- Holds the front gas connector of a glass trap tube, 3 mm across, in line with the tube.
- It stands on a sliding plate that is pulled 12 mm forward to free the glass.
- Datum: the post's mid-plane on the plate's top. The tube's axis runs fore and aft, 25.5 above it.
- Connector: M8 x 1 tail, 9 long, entering from the rear; 12 mm hexagon. Its gas tube goes on forwards.
- The plate has counterbored holes for M3 screws from below, 7 to either side of the axis.
- Two valve coils, 25 mm across, stand with their centres 22 in front and 14 to either side.
- Loads: a connector tightened by spanner, a thumb nut and the pull of the hand.
- Room temperature, in view of the user. 200 a year.

The loads are small, but the axis must stay true to a brittle tube. A plain solid upright does that: 20 wide, 8 thick and 34.5 high, milled from 6061.

The 8 thickness gives the connector at least six turns of M8 x 1 and leaves 5.5 mm to the coils in front. Round the threaded hole at least 5 mm of metal remains.

From below, two M3 threads 9 deep take the plate's screws. Set 14 apart, they keep the post from turning when the connector is tightened. With their core holes they end 10.5 up, well under the M8 hole, which begins at 21.5.

The upper corners are rounded to 5 mm, as hands work here. It is powder coated black because it is seen.

CAD program (build123d, mm):

```python
"""Trap post."""

from build123d import *

UP = (0, 0, 1)
RIGHT = (1, 0, 0)
AFT = (0, 1, 0)
SIDES = (-1, 1)
CUT = Mode.SUBTRACT
PITCH = {3: 0.5, 4: 0.7, 5: 0.8, 6: 1, 8: 1, 10: 1, 12: 1, 28: 1.5, 40: 1}  # fine threads from M8 up
TRAP_Z = 37.5
SLIDE_T = 12
POST_W = 20
POST_T = 8
TRAP_FEET = [(7 * s, 0, 0) for s in SIDES]


def seat(at, way=UP, across=None):
    """The place at a point whose z points along way."""
    return Plane(tuple(at), x_dir=across, z_dir=way).location


def moved(points, by):
    return [tuple(Vector(p) + Vector(by)) for p in points]


def rounds(points, way, d, length, mode=Mode.ADD):
    with Locations(*[seat(p, way) for p in points]):
        Cylinder(d / 2, length, align=(Align.CENTER, Align.CENTER, Align.MIN), mode=mode)


def bores(points, way, d, depth):
    rounds(points, way, d, depth, CUT)


def holes(points, way, d, reach=9):
    """Through holes that reach to both sides of their points."""
    bores(moved(points, Vector(way) * -reach), way, d, 2 * reach)


def tapped(points, way, d, depth):
    """Blind threads, with three pitches of core hole below."""
    bores(points, way, d, depth)
    bores(points, way, d - PITCH[d], depth + 3 * PITCH[d])


def section_plane(axis, at):
    return {"X": (Plane.YZ.offset(at), RIGHT), "Y": (Plane.XZ.offset(-at), AFT), "Z": (Plane.XY.offset(at), UP)}[axis]


def prism(axis, span, outline, radii=(), mode=Mode.ADD):
    """An outline extruded along an axis; radii: (corner, radius) pairs."""
    plane, way = section_plane(axis, min(span))
    with BuildSketch(plane) as section:
        Polygon(*outline, align=None)
        for corner, r in radii:
            fillet(section.vertices().sort_by_distance(Vector(corner))[0], r)
    extrude(section.sketch, amount=abs(span[1] - span[0]), dir=way, mode=mode)


def post(high):
    outline = [(-POST_W / 2, 0), (POST_W / 2, 0), (POST_W / 2, high + 9), (-POST_W / 2, high + 9)]
    prism("Y", (-POST_T / 2, POST_T / 2), outline, [(p, 5) for p in outline[2:]])
    holes([(0, 0, high)], AFT, 8)


with BuildPart() as upright:
    post(TRAP_Z - SLIDE_T)
    tapped(TRAP_FEET, UP, 3, 9)

result = upright.part
```
